Design the conductor that melts inside a sand-filled 32 A, 500 V fuse link. Positions are from the middle of the link.

- It is welded at both ends to flat metal faces at ±25.0 mm. The tube between them varies by ±0.5 mm in length.
- These faces are the ends of the inner caps. An outer cap then goes over each and seats on the welded end of the part, with the inside of its own end at ±25.1 mm.
- Each face has an opening of 6 mm diameter with a straight edge 1.6 mm off the axis, both on the same side. Flat land reaches from there to 5.54 mm off the axis. The part is threaded in through one opening.
- The tube's bore is 8 mm. Keep at least 1 mm of sand round every place that melts.
- The link may lose 5 W at 32 A.
- It must melt in 0.1 s at a current between 200 and 350 A.
- An arc in this sand starts at about 100 V; together the arcs must exceed 500 V.
- A tin bead 2.5 mm long, melted on within 3 mm of the middle, must reach a place that melts.
- Material cost: at most €0.05. Quantity: 1,000,000 a year.

Silver would cost about €0.23 here, so the ribbon is copper, 4.2 x 0.1 mm, made in a progressive die. The full 0.42 mm² keeps the loss down, and only short necks are narrow.

Six rows in series give 600 V at the start. That is above 500 V rms but below the 707 V crest, so breaking tests must prove it. Each row has a 1.5 mm hole and two edge notches, which leave 2 x 0.6 x 0.1 = 0.12 mm². The 0.1 s melting current lies between 110 A for the necks alone and 385 A for the full width; samples must place it.

At a 6 mm pitch the tin reaches a row 3 mm from the middle. Beside the rows, 1.9 mm of sand remains between the ribbon's edge and the bore.

From 18.5 mm, a 30° crank lifts each end by 1.4 mm to the opening's straight edge and takes up thermal growth. The 3.2 mm tabs lie on the land. The second is folded after threading and absorbs the tube's ±0.5 mm.

The part in CadQuery (millimetres):

```python
"""Element. The ribbon along x. Its tab at +x is folded after threading."""

from math import pi, radians, tan
import cadquery as cq

LENGTH = 51
CAP_T = 0.4
RIBBON_W = 4.2
RIBBON_T = 0.1
NECK_ROWS = 6
NECK_PITCH = 6
NECK_HOLE = 1.5
BEND_R = 0.15
CRANK = 1.4  # from the axis toward the flat side of the opening, to the ribbon's middle line; takes up thermal growth
CRANK_AT = 18.5
CRANK_ANGLE = 30
TAB_L = 3.2  # the second tab takes up the +-0.5 of the tube's fired length
FLOOR_AT = LENGTH / 2 - CAP_T  # the inside of the outer cap's end, which seats on the tab
LAND_AT = FLOOR_AT - RIBBON_T  # the inner cap's face, on which the tab is welded


def ribbon_corners():
    """Corners (x, z) of one half of the ribbon's middle line: crank, crank, fold, tip of the tab."""
    fold = LAND_AT + RIBBON_T / 2
    return [(CRANK_AT, 0), (CRANK_AT + CRANK / tan(radians(CRANK_ANGLE)), CRANK), (fold, CRANK), (fold, CRANK + TAB_L)]


folded = True

half, radius = ribbon_corners(), BEND_R + RIBBON_T / 2
corners = [(-x, z) for x, z in reversed(half)] + half
if not folded:
    corners[-2:] = [(half[-1][0] + TAB_L - (2 - pi / 2) * radius, CRANK)]

middle = cq.Wire.makePolygon([cq.Vector(x, 0, z) for x, z in corners]).fillet(radius)
tip_x, tip_z = corners[0]
necks = (
    cq.Workplane("XY")
    .rarray(NECK_PITCH, RIBBON_W / 2, NECK_ROWS, 3)
    .circle(NECK_HOLE / 2)
    .extrude(RIBBON_T, both=True)
)
element = (
    cq.Workplane("XY", origin=(tip_x, 0, tip_z))
    .rect(RIBBON_T, RIBBON_W)
    .sweep(middle)
    .cut(necks)
)

result = element
```
